The encoder of a servo motor has its own small spindle, at up to 4,000 rpm. Stations are from the front face of the encoder's base, positive toward the motor.

- Driving dog, bore 7 H6, at 1.5 to −2, pressed on last. It must clamp the bearings' inner rings.
- Two bearings 8 × 16 × 5, at −2 to −7 and −8 to −13, with an 8 × 10 × 1 spacer between them. Their rings slip on with 0.02 play and are bonded. The inner rings are 10.5 across at the face.
- The base has a fixed lip with a 14 mm bore at −13 to −14.5.
- Glass disc, 44 across, bore 10, 1 thick, front face at −16.5. It is shifted until it runs true, then glued.
- Round magnet, 6 × 2.5, front at −16, on the axis. Sensors on a board at −20.5 read its field.

It runs at about 95 °C. We need 20,000 a year.

The magnet at the end must be read from outside, and a magnetic steel round it would draw its field away. Stainless 303 hardly does, turns freely and does not rust. The spindle is turned from bar, and the journal and stub are ground.

From the front, a 7.02 js5 stub takes the dog. It ends 0.2 mm inside the first bearing, so the dog lands on the inner ring and not on the step. The journal is 7.98, which gives the 0.02 of play for bonding. A 10 mm shoulder stops the rear inner ring without reaching its seal, so the dog clamps rings and spacer against it and no press force passes through the balls.

The 10 mm neck runs through the fixed lip with 2 mm to spare all round. Behind it a 22 mm flange gives the disc a broad face to be glued to. The disc's pilot is 9.9, which leaves 0.05 all round to centre it. In the pilot's end a pocket of 6.1 × 2 takes the magnet.

The model, in build123d:

```python
"""Encoder spindle."""

from build123d import *

STUB_FIT = 0.02
GLUE_LINE = 0.05
SPINDLE_BEARING = (8, 16, 5)
STUB_D = 7
DOG_T = 3
DOG_BOSS = 0.5
SPINDLE_FRONT_BEARING, SPINDLE_GAP, SPINDLE_BOND = -2, 1, 0.02    # from the base's front face; between the bearings; play of their bonded seats
SPINDLE_REAR_BEARING = SPINDLE_FRONT_BEARING - SPINDLE_BEARING[2] - SPINDLE_GAP
SPINDLE_SEAT = SPINDLE_REAR_BEARING - SPINDLE_BEARING[2]
HUB_END = SPINDLE_SEAT - 1.5
DISC_BORE = 10
DISC_AT = -16.5
DISC_SEAT_D = 22
TURN_MAGNET_D = 6
TURN_MAGNET_AT = -16


def outline(points, plane=Plane.XY):
    """A polygon; a third number rounds that corner."""
    with BuildSketch() as sketch:
        Polygon(*[p[:2] for p in points], align=None)
        for p in points:
            if len(p) > 2:
                fillet(sketch.vertices().sort_by_distance(p[:2])[0], p[2])
    return plane * sketch.sketch


def section(points):
    return outline(points, Plane.XZ)


def to_axis(contour):
    """All that lies inside a turned contour."""
    return section([(0, contour[0][1]), *contour, (0, contour[-1][1])])


STANDING = (Align.CENTER, Align.CENTER, Align.MIN)


def stepped(steps, start, chamfer_of=lambda d: 0.3):
    """Contour of a stepped shaft, with a chamfer wherever a step stands proud."""
    points, sizes = [], [0, *[d for d, _ in steps], 0]
    for before, (d, end), after in zip(sizes, steps, sizes[2:]):
        edge = chamfer_of(d)
        points += [(d / 2 - edge, start), (d / 2, start - edge)] if d - before > 2 * edge else [(d / 2, start)]
        points += [(d / 2, end + edge), (d / 2 - edge, end)] if d - after > 2 * edge else [(d / 2, end)]
        start = end
    return points


SPINDLE_FRONT = SPINDLE_FRONT_BEARING + DOG_BOSS + DOG_T
SPINDLE_STEPS = [(STUB_D + STUB_FIT, SPINDLE_FRONT_BEARING - 0.2), (SPINDLE_BEARING[0] - SPINDLE_BOND, SPINDLE_SEAT), (DISC_BORE, HUB_END - 0.5), (DISC_SEAT_D, DISC_AT), (DISC_BORE - 2 * GLUE_LINE, DISC_AT - 1.5)]

end = SPINDLE_STEPS[-1][1]
with BuildPart() as spindle:
    revolve(to_axis(stepped(SPINDLE_STEPS, SPINDLE_FRONT)), Axis.Z)
    with Locations((0, 0, end)):
        Cylinder(TURN_MAGNET_D / 2 + GLUE_LINE, TURN_MAGNET_AT - end, align=STANDING, mode=Mode.SUBTRACT)

result = spindle.part
```
